- Job: the rim of a 65 mm wheel for a small indoor car, to look bright metallic red. 40,000 a year.
- Drive: a brass 12 mm hex, 6.5 mm long, whose flat end is the datum. An M4 x 8 pan head screw, head 7 mm across, clamps the rim against it and needs about 6 mm in the brass.
- Inboard, nothing may pass 18.6 mm from the datum.
- Tyre: 26 mm wide, rubber, stretched on by hand. Its two beads are 47.4 mm in bore and 2.9 mm wide, their outer faces 23 mm apart, and should sit stretched by about 3%. The sidewalls begin at 52.7 mm diameter.
- Between the beads lies a foam ring, 47 mm bore and 15 mm wide.
- Load: 7.5 N and 0.25 N m.

ABS metallises well and moulds in one shot, so the look and the volume both point to it; red lacquer goes over the metal.

Bead seats of 48.8 mm give the 3% stretch. Flanges 1.5 mm thick and 52.5 mm across hold the beads at both ends. They are undercuts, so two slides form the outside of the barrel. Its wall is 1.4 mm.

Ten spokes join barrel and hub, 2.2 mm wide at the hub and 1.0 mm at the barrel on the outer face, but over 5 mm deep. Their windows have 1.2 degrees of draft.

The hex socket is 12.2 mm across flats and 4.5 mm deep, with relieved corners. Its floor is sunk 0.4 mm round a central land: the brass seats on the land and never rides on the corner fillet. At the land the floor is 1.8 mm thick, which leaves the screw 6.2 mm in the brass. The inner face lies 15.7 mm inboard.

The model, in FreeCAD:

```python
"""Rim. Inner face at z = 0."""

import FreeCAD as App
import Part
from FreeCAD import Vector
from math import acos, cos, degrees, hypot, radians, sin, tan

DRAFT = 1
WHEEL_W, RIM_D, RIM_FLANGE_T = 26, 52.5, 1.5
SEAT_R, SEAT_W, WELL_R, RIM_WALL = 24.4, 3.5, 23.4, 1.4
SPOKES, SPOKE_ROOT_R, SPOKE_TIP_W, SPOKE_HUB_W, SPOKE_DRAFT = 10, 1.3, 1.0, 2.2, 1.2
SPOKE_UNDER_HUB, SPOKE_UNDER_RIM, HUB_TOP = 17, 20, 24
HUB_R, HUB_END, HUB_WELL_R, HUB_FLOOR, HUB_FLOOR_T, HUB_HOLE = 8.2, 11.2, 5.4, 17.5, 1.8, 4.2
SOCKET_AF, SOCKET_DRAFT, SOCKET_LEAD = 12.2, 0.6, 0.3  # takes the 12 mm hex
SOCKET_CORNER_R, SOCKET_FLOOR_R = 0.8, RIM_WALL / 2
LAND_R, RELIEF = 4.6, 0.4  # the coupling seats on a land, round which the floor is sunk so that its fillet stays clear
ORIGIN, Z = Vector(0, 0, 0), Vector(0, 0, 1)


def lean(height, angle=DRAFT):
    return height * tan(radians(angle))


def rounded_wire(corners):
    """A closed wire through (point, radius) corners. A radius of 0 leaves the corner sharp."""
    bends = []
    for i, (p, radius) in enumerate(corners):
        if not radius:
            bends.append((p, p, p))
            continue
        u = (corners[i - 1][0] - p).normalize()
        v = (corners[(i + 1) % len(corners)][0] - p).normalize()
        half = u.getAngle(v) / 2
        reach = radius / tan(half)
        middle = p + (u + v).normalize() * (radius / sin(half) - radius)
        bends.append((p + u * reach, middle, p + v * reach))
    edges = []
    for i, (start, middle, end) in enumerate(bends):
        edges.append(Part.LineSegment(bends[i - 1][2], start).toShape())
        if corners[i][1]:
            edges.append(Part.Arc(start, middle, end).toShape())
    return Part.Wire(edges)


def half_section(*points):
    """A closed outline of (radius, z), to be revolved about z. A third figure rounds that corner."""
    return Part.Face(rounded_wire([(Vector(p[0], 0, p[1]), p[2] if len(p) == 3 else 0) for p in points]))


RIM_R, BARREL_R, MOUTH_R = RIM_D / 2, WELL_R - RIM_WALL, SEAT_R - RIM_WALL + 0.1
SEAT_END = RIM_FLANGE_T + SEAT_W
HEX_FLOOR = HUB_FLOOR - HUB_FLOOR_T


def spoke_window(z):
    """The opening between two spokes at height z, about +x. It narrows from the wheel's outer face inwards."""
    half, far, near = radians(180 / SPOKES), RIM_R, 9
    inset = lean(WHEEL_W - z, SPOKE_DRAFT)
    slope = (SPOKE_HUB_W - SPOKE_TIP_W) / 2 / (MOUTH_R - near)
    width_at = lambda r: SPOKE_HUB_W / 2 + inset * hypot(1, slope) - slope * (r - near)
    apex = width_at(0) / (sin(half) + slope * cos(half))
    x, y = far * cos(half) + width_at(far) * sin(half), far * sin(half) - width_at(far) * cos(half)
    return rounded_wire([(Vector(apex, 0, z), SPOKE_ROOT_R - inset), (Vector(x, -y, z), 0),
                         (Vector(x + 2, 0, z), 0), (Vector(x, y, z), 0)])


def socket_section(inner, outward):
    """The socket's edge in section, from the upright through inner out to the wall, with the lead-in and the floor's fillet."""
    r, end = SOCKET_CORNER_R, HEX_FLOOR + RELIEF
    lead_inset = lean(SOCKET_LEAD, SOCKET_DRAFT)
    # the lead-in runs on below the hub's end
    points = [(0, HUB_END - SOCKET_LEAD, 0),
              (r + 2 * SOCKET_LEAD + lead_inset, HUB_END - SOCKET_LEAD, 0),
              (r - lead_inset, HUB_END + SOCKET_LEAD, 0),
              (r - lean(end - HUB_END, SOCKET_DRAFT), end, SOCKET_FLOOR_R),
              (0, end, 0)]
    return Part.Face(rounded_wire([(inner + outward * s + Z * z, radius) for s, z, radius in points]))


def hex_socket():
    """The room for the coupling in the hub. Its round corners reach as far as sharp ones would, and so clear the coupling's."""
    flat = SOCKET_AF / 2 + lean(HEX_FLOOR - HUB_END, SOCKET_DRAFT)
    r, a = SOCKET_CORNER_R, radians(30)
    normal = Vector(cos(a), sin(a), 0)
    # the round corner on +x, and the hollow that blends it into the flat
    bend = acos((1 + cos(a)) / 2)
    corner = Vector(flat / cos(a) - r, 0, 0)
    to_hollow = Vector(cos(a + bend), sin(a + bend), 0)
    hollow = corner + to_hollow * (2 * r)
    flat_start = hollow - normal * (2 * r)
    flat_end = App.Rotation(Z, 60).multVec(Vector(flat_start.x, -flat_start.y, 0))

    section = socket_section(corner, to_hollow)
    blend = section.revolve(hollow, -Z, degrees(bend))
    pieces = [section.revolve(corner, -Z, 2 * degrees(a + bend)),
              blend,
              blend.mirror(ORIGIN, Vector(0, 1, 0)),
              socket_section(flat_start, normal).extrude(flat_end - flat_start)]

    # the middle of the room
    bottom = Z * (HUB_END - SOCKET_LEAD)
    points = []
    for i in range(6):
        turn = App.Rotation(Z, 60 * i)
        for p in (Vector(flat_start.x, -flat_start.y, 0), corner, flat_start):
            points.append(turn.multVec(p) + bottom)
    middle = Part.Face(Part.makePolygon(points + [points[0]])).extrude(Z * (HEX_FLOOR + RELIEF) - bottom)
    room = middle.fuse([p.rotated(ORIGIN, Z, 60 * i) for i in range(6) for p in pieces]).removeSplitter()

    # the land's cone runs on above the sunk floor
    land_root_r = SOCKET_AF / 2 - SOCKET_FLOOR_R - 0.1
    return room.cut(Part.makeCone(LAND_R, 2 * land_root_r - LAND_R, 2 * RELIEF, Vector(0, 0, HEX_FLOOR)))


top, spoke_end = WHEEL_W, SEAT_R - RIM_WALL / 2

# a crowned disc, cut into ten spokes
crown = [Vector(HUB_WELL_R + 1, 0, HUB_TOP), Vector(16, 0, top - 0.7), Vector(spoke_end, 0, top - 0.8)]
under = [(spoke_end, SPOKE_UNDER_RIM + 1.2), (BARREL_R + 0.5, SPOKE_UNDER_RIM), (BARREL_R, SPOKE_UNDER_RIM), (HUB_R, SPOKE_UNDER_HUB), (HUB_WELL_R - 0.2, SPOKE_UNDER_HUB),
         (HUB_WELL_R - 0.2, HUB_FLOOR), (HUB_WELL_R, HUB_TOP - 2.2), (HUB_WELL_R + 0.35, HUB_TOP - 2), (HUB_WELL_R + 0.4, HUB_TOP - 0.8)]
outline = Part.makePolygon([crown[2]] + [Vector(r, 0, z) for r, z in under] + [crown[0]])
disc = Part.Face(Part.Wire([Part.Arc(*crown).toShape()] + outline.Edges)).revolve(ORIGIN, Z, 360)
window = Part.makeLoft([spoke_window(top), spoke_window(SPOKE_UNDER_HUB)], True, True)
rim = disc.cut([window.rotated(ORIGIN, Z, (i + 0.5) * 360 / SPOKES) for i in range(SPOKES)])

# the barrel, with a bead seat and a flange at each side
barrel = half_section((MOUTH_R, 0), (RIM_R, 0, 0.4), (RIM_R, RIM_FLANGE_T - 0.1), (SEAT_R, RIM_FLANGE_T), (SEAT_R, SEAT_END), (WELL_R + 0.3, SEAT_END + 1.5), (WELL_R, SPOKE_UNDER_RIM - 0.7),
                      (SEAT_R, top - SEAT_END), (SEAT_R, top - RIM_FLANGE_T), (RIM_R, top - RIM_FLANGE_T + 0.1), (RIM_R, top, 0.6), (RIM_R - 1.3, top, 0.4), (RIM_R - 1.7, top - 0.45), (MOUTH_R + 0.1, top - 0.55, 0.4),
                      (MOUTH_R, top - SEAT_END + 0.8), (BARREL_R, SPOKE_UNDER_RIM), (BARREL_R + 0.3, SEAT_END + 0.9), (MOUTH_R - 0.1, SEAT_END - 0.6)).revolve(ORIGIN, Z, 360)
rim = rim.fuse(barrel).removeSplitter()

# the hub with its hex socket
hub = half_section((0, HUB_END), (HUB_R - lean(SPOKE_UNDER_HUB - HUB_END), HUB_END, 0.3), (HUB_R, SPOKE_UNDER_HUB), (HUB_R - 0.6, HUB_FLOOR), (0, HUB_FLOOR)).revolve(ORIGIN, Z, 360)
hub = hub.cut(hex_socket())
hub = hub.cut(Part.makeCone(HUB_HOLE / 2, HUB_HOLE / 2 + lean(HUB_FLOOR_T), HUB_FLOOR_T, Vector(0, 0, HEX_FLOOR)))
rim = rim.fuse(hub).removeSplitter()

result = rim
Part.show(result)
```
